In a spring-applied brake this moving plate is pushed by six springs, 127 N in all, against a lined disc, and drawn back 0.2 mm by a ring magnet; 30,000 are needed a year. Seen from the axis, the magnet's inner pole lies between 7.6 and 13.5 mm radius and its outer pole from 20.2 to 26 mm, the springs press at 23.15 mm, and the lining touches from 18 to 20.7 mm. Three fixed posts of 4.5 mm at 23.4 mm radius (20°, 140°, 260°) guide it, a 14 mm shaft and an M2.5 screw at 22.4 mm radius and 70° pass through, the housing's bore is 52.2 mm, and friction turns it with up to 0.86 N·m.

The plate is both magnet keeper and friction face, so it must conduct flux and be flat. I blank it from 3 mm DC01, a soft low-carbon steel, and grind both faces to 2.9 mm.

It covers both poles but for its notches and a 0.4 mm rim: 51.2 mm outside, and a 15.2 mm bore that clears the shaft by 0.6 mm. The flux is densest where it leaves the inner pole, at 13.5 mm radius. The section there is 2π × 13.5 × 2.9 = 246 mm² against a pole of 391 mm², so 0.9 T in the pole, with the gap open, becomes 1.4 T in the plate, still short of saturation.

Three open notches, 4.62 mm wide, slide on the posts with 0.06 mm a side and take the torque: 0.86 / 0.0234 / 3 = 12 N each. Open notches can be blanked with the outline and don't jam as closed holes might. A fourth notch, 3.2 mm wide, lets the M2.5 screw by.

CAD program (build123d, mm):

```python
"""Armature. Covers both poles of the yoke. It slides on the three spacers, which also take its torque."""

from build123d import *

EARTH_ANGLE = 70
EARTH_POST_R = 22.4
EARTH_WAY = 3.2
YOKE_BORE = 15.2
ARMATURE_T = 2.9
ARMATURE_D = 51.2
BRAKE_PLATE_D = 53.4
BRAKE_PLATE_BORE = 30
BRAKE_ANGLE = 20
SPACER_R = 23.4
SPACER_D = 4.5
GUIDE_PLAY = 0.06
THIRDS = (0, 120, 240)


def rim_notch(radius, width):
    """A round-ended notch along +X, whose end is centred at radius."""
    with BuildSketch() as notch:
        with Locations((radius + width, 0)):
            SlotCenterToCenter(2 * width, width)
    return notch.sketch


def brake_plate_outline(outside=BRAKE_PLATE_D, bore=BRAKE_PLATE_BORE, guides=False):
    with BuildSketch() as outline:
        Circle(outside / 2)
        add(rim_notch(EARTH_POST_R, EARTH_WAY), rotation=EARTH_ANGLE, mode=Mode.SUBTRACT)
        for a in THIRDS * guides:
            add(rim_notch(SPACER_R, SPACER_D + 2 * GUIDE_PLAY), rotation=BRAKE_ANGLE + a, mode=Mode.SUBTRACT)
        fillet([v for v in outline.vertices() if Vector(v).length > outside / 2 - 1e-6 and abs(v.Y) > 1e-6], 1)
        Circle(bore / 2, mode=Mode.SUBTRACT)
    return outline.sketch


with BuildPart() as armature:
    extrude(brake_plate_outline(ARMATURE_D, YOKE_BORE, guides=True), amount=ARMATURE_T)

result = armature.part
```
